This contact joins a jack's spring wire to a solid 0.51 mm copper core in 0.95 mm insulation, and 8,000,000 are needed each year. Measured up from its contact edge and back from the plug's front, the core's centre is 2.72 mm up, with 0.5 mm of free room above that, falling to 0.3 mm beside the core; the plug's plastic offers a seat 0.52 mm up, from 0.5 to 4.7 mm back, and a slot 0.34 mm wide from 2 to 3.8 mm back, through a floor that ends 1.67 mm up. Pressed in from below, it must stay put through 2,500 matings, carry 0.48 A and keep clear of neighbours at 1.02 mm pitch.

Solid copper will not part around a point, so the blade straddles it. Three tines, each 0.6 mm wide at the root, are coined to a 0.05 mm edge from alternate faces and pass the core on both sides. Their tips go 0.25 mm past its centre. The core bends them 0.19 mm outward, and each sloping flank then passes about 0.215 mm from the core's centre. Against a copper radius of 0.255 mm, that is a bite of 0.04 mm. Bent so far over a length of 1.4 mm, the bronze, which tapers from 0.35 to 0.05 mm and so averages 0.2 mm, strains by about 3% (1.5 × 0.2 × 0.19 / 1.4²), and it yields at about 0.5%. So the tines take a set, and only some 0.03 mm of spring is left at their tips (0.19 × 0.5 / 3) to hold the bite. Whether that keeps the joint tight must be tested on finished plugs, by its resistance before and after heat cycles.

Phosphor bronze strip of 0.35 mm supplies the spring and presses into the 0.34 mm slot. A spur on each edge of the shank bites into the slot's ends. The head is 3.9 mm long and lands on the seat, which sets the contact height; its corners are rounded to 0.4 mm for the sliding wire.

Stamping in a progressive die suits eight million a year. Nickel and gold plating keeps the contact resistance low as it wears.

The model, in OpenSCAD:

```openscad
// Short blade. x runs back from the plug's front; z = 0 lies 2.02 mm above the contact edge.

$fn = 96;
eps = 0.001;

REAR_H = 8;
PITCH = 1.02;
CONTACT_H = 6.02;
TOP = REAR_H / 2;
COMB_L = 4.7;
LOW = 0.7;  // the core's centre
BLADE_T = 0.35;
HEAD_X = [0.5, 4.4];
HEAD_Z = -1.5;
HEAD_R = 0.4;
// a spur on each edge bites into the slot's end and holds the blade
SHANK_X = [2, 3.8];
SPUR_H = 0.15;
SPUR_Z = [-1.2, -0.7];
TINES = 3;
TINE_L = 1.4;
TINE_PAST = 0.25;
TINE_TIP = 0.2;
TINE_R = 0.06;
TINE_EDGE = 0.05;
SPLAY = 0.19;
TINE_W = (SHANK_X[1] - SHANK_X[0]) / TINES;

function unit(v) = v / norm(v);

// The arc of radius r that rounds corner b between its neighbours a and c.
function corner_arc(a, b, c, r) =
    let (
        u = unit(a - b),
        w = unit(c - b),
        half = acos(u * w) / 2,
        centre = b + unit(u + w) * r / sin(half),
        from = b + u * r / tan(half) - centre,
        start = atan2(from[1], from[0]),
        turn = (u[1] * w[0] - u[0] * w[1] > 0 ? 1 : -1) * (180 - 2 * half),
        steps = ceil($fn * abs(turn) / 360)
    )
    [for (i = [0 : steps]) centre + r * [cos(start + turn * i / steps), sin(start + turn * i / steps)]];

// A polygon of [x, z, radius] corners.
module rounded_polygon(corners) {
    n = len(corners);
    points = [for (p = corners) [p[0], p[1]]];
    polygon([
        for (i = [0 : n - 1])
            each corners[i][2] == 0
                ? [points[i]]
                : corner_arc(points[(i + n - 1) % n], points[i], points[(i + 1) % n], corners[i][2])
    ]);
}

// One edge of the head and shank, from the contact edge up.
function blade_side(head, x, way) = [
    [head, TOP - CONTACT_H, HEAD_R],
    [head, HEAD_Z, 0],
    [x, HEAD_Z, 0],
    [x, SPUR_Z[0], 0],
    [x + way * SPUR_H, SPUR_Z[0], 0],
    [x, SPUR_Z[1], 0]
];

// The head, which lands on the plug's seat, the shank with its spurs, and tines that pass the core at this level.
function blade_outline(level) =
    let (
        tip = level + TINE_PAST,
        tine = [[0, tip - TINE_L], [(TINE_W - TINE_TIP) / 2, tip], [(TINE_W + TINE_TIP) / 2, tip]],
        front = blade_side(HEAD_X[0], SHANK_X[0], -1),
        rear = blade_side(HEAD_X[1], SHANK_X[1], 1)
    )
    [
        each rear,
        for (k = [0 : TINES - 1], p = tine) [SHANK_X[1] - k * TINE_W - p[0], p[1], TINE_R],
        [SHANK_X[0], tip - TINE_L, TINE_R],
        for (i = [len(front) - 1 : -1 : 0]) front[i]
    ];

// A blade as it stands on its wire; with no splay, as it leaves the die.
module blade(level, splay = SPLAY) {
    tip = level + TINE_PAST;
    half = BLADE_T / 2;
    root = tip - TINE_L;
    profile = [
        [-half, root - eps], [half, root - eps], [half, root],
        [half + splay, tip], [half + splay - TINE_EDGE, tip], [-half, root]
    ];

    intersection() {
        rotate([90, 0, 0])
            linear_extrude(2 * PITCH, center = true)
                rounded_polygon(blade_outline(level));

        union() {
            translate([0, -half, -TOP])
                cube([COMB_L, BLADE_T, root + TOP]);
            for (k = [0 : TINES - 1]) {
                way = k % 2 == 0 ? 1 : -1;
                translate([SHANK_X[0] + k * TINE_W, 0, 0])
                    rotate([90, 0, 90])
                        linear_extrude(TINE_W + eps)
                            polygon([for (p = profile) [way * p[0], p[1]]]);
            }
        }
    }
}

blade(LOW);
```
